Each side of the robot's forearm has a window, 168 × 62 mm, in the middle of a raised flat pad of 210 × 104 mm. Through it a fitter reaches a locknut on the roll gear during assembly, and later only for inspection. Please design the cover; both sides take the same one.

The casting is iron and can be tapped round the window. Inside is greased gearing. Outside there are chips and coolant spray, and the forearm passes close to fixtures, so nothing should stand more than 10 mm above the pad. The cover carries no load but must not leak. Eighty a year will do.

With no load to carry, only the joint matters here. The cover is a flat sheet of 5052-H32 aluminium, 4 mm thick, laser-cut and painted. It doesn't rust under coolant, and the one outline serves both sides.

At 206 × 100 mm it stays 2 mm inside the pad's edge, so a slightly shifted casting still supports it all round. It overlaps the window by 19 mm on every side, which is room for liquid gasket and a row of screws.

Twelve M5 button screws stand round the border, 47 mm apart along the plate and 41 mm across. That close spacing keeps a thin sheet pressed down between the screws. With their heads the cover stands less than 7 mm above the pad. The corners have a 6 mm radius, so they don't catch a sleeve.

The model, in build123d:

```python
"""Forearm plate."""

from typing import NamedTuple
from build123d import *

class Bolts(NamedTuple):
    """A pattern of screws; grip lies between the heads and the tapped face."""
    size: int
    length: int
    grip: float
    spots: tuple
    kind: str = "Cap screw"


class Plate(NamedTuple):
    length: int
    width: int
    corner: int
    bolts: Bolts


def border(length, width, along=2, across=2):
    return tuple((length * (i / (along - 1) - 0.5), width * (k / (across - 1) - 0.5)) for i in range(along) for k in range(across)
                 if i in (0, along - 1) or k in (0, across - 1))


def lid_screws(spots):
    return Bolts(5, 12, 4, spots, "Button screw")


CLEARANCE = {3: 3.4, 4: 4.5, 5: 5.5, 6: 6.6, 8: 9, 10: 11, 12: 13.5, 16: 17.5}
FOREARM_PLATE = Plate(206, 100, 6, lid_screws(border(188, 82, 5, 3)))


def slab(plate, z0, z1, grow=0):
    """A plate's outline, grown or shrunk: the plate itself, its pad or its window."""
    with BuildPart() as body:
        with BuildSketch(Plane.XY.offset(z0)):
            if 2 * plate.corner == plate.length:
                Circle(plate.corner + grow)
            else:
                RectangleRounded(plate.length + 2 * grow, plate.width + 2 * grow, plate.corner + grow if grow >= 0 else 10)
        extrude(amount=z1 - z0)
    return body.part


def flat_plate(plate, *cutouts):
    with BuildPart() as sheet:
        add(slab(plate, 0, plate.bolts.grip))
        with Locations(*plate.bolts.spots):
            Hole(CLEARANCE[plate.bolts.size] / 2)
        for cutout in cutouts:
            add(cutout, mode=Mode.SUBTRACT)
    return sheet.part


result = flat_plate(FOREARM_PLATE)
```
